Hold two mirror motors at right angles above a lens, so that a laser beam goes from one mirror to the other and down.

Origin on the lens axis, at the floor that the part stands on. The 10 mm beam arrives along +x at y 12.5, z 18.5.
- Motor X: axis vertical at (0, 12.5), body upwards from z 28.7.
- Motor Y: axis along x at y 0, z 18.5, body forwards from x 16.

Both bodies are Ø17.98 for their first 33 mm, then Ø22, and weigh 100 g. The mirrors, up to 17.5 mm wide, swing between the motors, and the path down to the lens must stay open. Each motor is turned to its exact angle at assembly, then locked without marking its body, with screws reached from the front or from above.

Two M4 screws come up through the floor at (-6, 35) and (36, 35). Housing walls are at y ±53. Stray laser light must not be reflected. 400 a year.

An error between the two axes skews every mark, so both seats are in one block of 6061-T6 and are reamed while it is still solid. Lugs and slits are milled afterwards. Black anodising cuts stray reflections.

A 12 mm wall stands behind the beam at y 29 to 41, on the two M4 threads. Two lugs reach out from it, one over the X mirror and one beside the Y mirror, and the space between them is open for mirrors and beam.

Each lug has an 18 mm bore, 14 mm long for X and 16 mm for Y, within the Ø18 part of the motor. A 2 mm slit runs from the bore to the lug's free end, and an M3 screw across it closes the bore evenly round the body. Loosened, the motor turns freely to its angle. The clamp screws sit 13.7 mm from the bore's axis, which leaves 3 mm of metal between hole and bore. X is tightened from the front, Y from above.

CAD program (OpenSCAD, mm):

```openscad
// Scanner block.

$fn = 96;

PITCH = [[3, 0.5], [4, 0.7], [5, 0.8], [6, 1]];
CORE = [[3, 2.5], [4, 3.3], [5, 4.2], [6, 5]];
CLEAR = [[3, 3.4], [4, 4.5], [5, 5.5], [6, 6.6]];
HEAD_FLOOR = 6;
ADAPTER_H = 31;
LENS_SHOULDER = 40.5;
MIRROR_GAP = 12.5;
MIRROR_LENS = 15;
BEAM_Z = LENS_SHOULDER - ADAPTER_H + MIRROR_LENS;
BEAM_H = BEAM_Z - HEAD_FLOOR;
GALVO_D = 18;
LUG_W = 28;
LUG_TAIL = 18.5;
SLIT = 2;
BLOCK_YS = [29, 41];
BLOCK_H = 44.5;
X_LUG_T = 14;
Y_LUG_XS = [28, 44];
BLOCK_SCREWS = [[-6, 35], [36, 35]];
BLOCK_TAP = 12;
X_CLAMP = [MIRROR_GAP - 13.7, BLOCK_H - X_LUG_T / 2];
Y_CLAMP = [(Y_LUG_XS[0] + Y_LUG_XS[1]) / 2, -13.7];
eps = 0.01;

// Blind threads, drilled three pitches deeper.
module tapped(d, depth, points) {
    difference() {
        children();
        for (p = points) translate([p[0], p[1], -eps]) {
            cylinder(d = d, h = depth + eps);
            cylinder(d = lookup(d, CORE), h = depth + 3 * lookup(d, PITCH) + eps);
        }
    }
}

module box(xs, ys, zs) {
    translate([xs[0], ys[0], zs[0]])
        cube([xs[1] - xs[0], ys[1] - ys[0], zs[1] - zs[0]]);
}

// Clamp screw hole down from z = 0: clearance to the slit, thread size beyond.
module clamp_hole(d) {
    translate([0, 0, -LUG_W / 2]) cylinder(d = lookup(d, CLEAR), h = LUG_W / 2 + eps);
    translate([0, 0, -LUG_W - eps]) cylinder(d = d, h = LUG_W + 2 * eps);
}

x_lug = [-LUG_W / 2, LUG_W / 2];
y_lug = [BEAM_H - LUG_W / 2, BEAM_H + LUG_W / 2];

module block() {
    difference() {
        union() {
            box([x_lug[0], Y_LUG_XS[1]], BLOCK_YS, [0, BLOCK_H]);
            box(x_lug, [MIRROR_GAP - LUG_TAIL, BLOCK_YS[0]], [BLOCK_H - X_LUG_T, BLOCK_H]);
            box(Y_LUG_XS, [-LUG_TAIL, BLOCK_YS[0]], y_lug);
        }

        translate([0, MIRROR_GAP, BLOCK_H - X_LUG_T - eps])
            cylinder(d = GALVO_D, h = X_LUG_T + 2 * eps);
        translate([Y_LUG_XS[0] - eps, 0, BEAM_H])
            rotate([0, 90, 0])
                cylinder(d = GALVO_D, h = Y_LUG_XS[1] - Y_LUG_XS[0] + 2 * eps);

        box([-SLIT / 2, SLIT / 2], [-LUG_TAIL, MIRROR_GAP], [0, BLOCK_H + eps]);
        box([Y_LUG_XS[0] - eps, Y_LUG_XS[1] + eps], [-LUG_TAIL - eps, 0],
            [BEAM_H - SLIT / 2, BEAM_H + SLIT / 2]);

        translate([x_lug[1], X_CLAMP[0], X_CLAMP[1]]) rotate([0, 90, 0]) clamp_hole(3);
        translate([Y_CLAMP[0], Y_CLAMP[1], y_lug[1]]) clamp_hole(3);
    }
}

tapped(4, BLOCK_TAP, BLOCK_SCREWS) block();
```
